This part carries the rod's seals and bearing at the front of an oil cylinder. A dealer must be able to pull it out by hand and replace the rod seal.

Datum: the front face of the 10 mm plate that holds it in, counting inward. The plate is bored 30 mm. Behind it the cover has a 36 mm bore down to a floor at 22 mm. Ahead of the plate, 10 mm of the part must stand out as a 30 f8 pilot for the customer's machine.

Inside go a 16 mm rod, a scraper 16 × 22 × 4, a rod seal 16 × 24 × 5 with its lips to the oil, and a bush Ø26.95 × 14.9 mm. An O-ring of 1.5 mm cord seals the outside. At proof, 5.25 MPa presses the part outward with 4.3 kN. 2,000 a year.

All its faces are round and share one axis, so it is turned from free-cutting steel bar and blackened.

The nose is 29.95 mm and the body behind it 35.95 mm. The step between them bears on the plate and takes the 4.3 kN. The body ends at 21.9 mm, 0.1 mm short of the cover's floor, so the plate seats on the cover and not on this part.

The seal's groove, 24 × 6 mm, is open toward the bush seat. With the bush out, the seal comes straight out without being folded. Ahead of it a throat of 16.3 mm backs the seal's heel. The thinnest wall, 1.5 mm, lies in the nose over the front of the bush, and proof pressure puts 5.25 × 13.5/1.5 = 47 MPa in it. The scraper has its own groove behind a 20 mm mouth. The O-ring groove is at 17.5 mm.

The model, in build123d:

```python
"""Gland 40."""

from typing import NamedTuple
from build123d import *

class Thread(NamedTuple):
    d: float
    pitch: float
    length: float


class Hexagon(NamedTuple):
    flats: float
    height: float


class Cord(NamedTuple):
    """An O-ring's cord, and the groove that squeezes it by 20 to 25 %."""
    d: float
    depth: float
    width: float


class Size(NamedTuple):
    """What changes with the bore."""
    bore: int  # H8, honed
    tube: int  # outside
    cover: int  # side of the square
    tie_square: int
    rod: int  # f7 over the chrome
    flats: int  # the rod's spanner flats
    rod_end: Thread  # ISO 261 fine
    rod_nut: Hexagon  # thin nut, fine pitch, ISO 8675
    nose: int  # mounting pilot, f8
    gland_pilot: int
    seal: int  # outside of the rod seal
    bush: int  # outside
    sleeve: int  # front cushion bore
    chamber: int  # under the front port
    hub: int  # the piston's stop face


BORE_40 = Size(bore=40, tube=45, cover=50, tie_square=37, rod=16, flats=13, rod_end=Thread(12, 1.25, 24), rod_nut=Hexagon(18, 6), nose=30,
               gland_pilot=36, seal=24, bush=27, sleeve=20, chamber=22, hub=24)
RETAINER = 10  # as thick as the flange that may take its place
NOSE = 10
SLIP = 0.05  # the gland's play in plate and cover, on the diameter
EDGE = 0.5
GLAND_CORD = PISTON_CORD = Cord(1.5, 1.2, 2)
GLAND, GLAND_RING_AT = 22, 17.5
END_PLAY = 0.1  # of gland and bush, so that the retainer seats on the cover
BUSH = 15
SEAL_GROOVE = 6
THROAT = 0.3  # over the rod, behind the seal's heel
SCRAPER_LIP, SCRAPER_GROOVE = 1.5, 4  # widths
SCRAPER_MOUTH, SCRAPER_WALL = 2, 3  # over the rod's radius


class Version(NamedTuple):
    name: str
    size: Size
    x: int  # of the front cover's face
    y: int
    out: int  # how far the rod stands out of its home position
    nut: int  # the lock nut, ahead of the rod's shoulder; it is only run on, until the user jams it against a rod end


PLAIN = Version("plain", BORE_40, x=69, y=251, out=76, nut=12)
PLUGGED = Version("plugged", BORE_40, x=-105, y=-237, out=0, nut=8)
SMALL = (PLAIN, PLUGGED)
CUT = Mode.SUBTRACT


def section(*points, plane=Plane.XY):
    """Half section of a round piece: (x, radius) on XY, (radius, z) on XZ."""
    with BuildSketch(plane) as half:
        Polygon(*points, align=None)
    return half.sketch


def band(start, end, d, inner=0):
    """Half section of a cylinder or ring about X."""
    return section((start, inner / 2), (end, inner / 2), (end, d / 2), (start, d / 2))


def groove(at, width, root, top):
    return band(at - width / 2, at + width / 2, top, root)


def rims(part, *places):
    """The round edges about X at these (x, diameter)."""
    return part.edges().filter_by(GeomType.CIRCLE).filter_by(lambda e: any(abs(e.arc_center.X - x) + abs(2 * e.radius - d) < 1e-4 for x, d in places))


def ring_root(bore, cord):
    """Root of the groove for an O-ring that seals in this bore."""
    return bore - 2 * cord.depth


def make_gland(size):
    """A cartridge behind the retainer, whose face is x = 0. It pulls out by its nose; the bush then slides out, and frees the seal."""
    nose, pilot, seat, end = size.nose - SLIP, size.gland_pilot - SLIP, GLAND - BUSH, GLAND - END_PLAY
    with BuildPart() as gland:
        revolve(band(-NOSE, RETAINER, nose), Axis.X)
        revolve(band(RETAINER, end, pilot), Axis.X)  # pilot
        revolve(groove(GLAND_RING_AT, GLAND_CORD.width, ring_root(size.gland_pilot, GLAND_CORD), size.gland_pilot), Axis.X, mode=CUT)
        revolve(band(-NOSE, seat, size.rod + THROAT), Axis.X, mode=CUT)
        revolve(band(seat, end, size.bush), Axis.X, mode=CUT)  # bush seat
        revolve(band(seat - SEAL_GROOVE, seat, size.seal), Axis.X, mode=CUT)  # seal groove
        revolve(band(-NOSE, SCRAPER_LIP - NOSE, size.rod + 2 * SCRAPER_MOUTH), Axis.X, mode=CUT)
        revolve(band(SCRAPER_LIP - NOSE, SCRAPER_LIP + SCRAPER_GROOVE - NOSE, size.rod + 2 * SCRAPER_WALL), Axis.X, mode=CUT)  # scraper groove
        chamfer(rims(gland, (-NOSE, nose), (RETAINER, pilot), (end, pilot), (end, size.bush), (seat, size.seal)), EDGE)
    return gland.part


result = [make_gland(v.size) for v in SMALL][0]
```
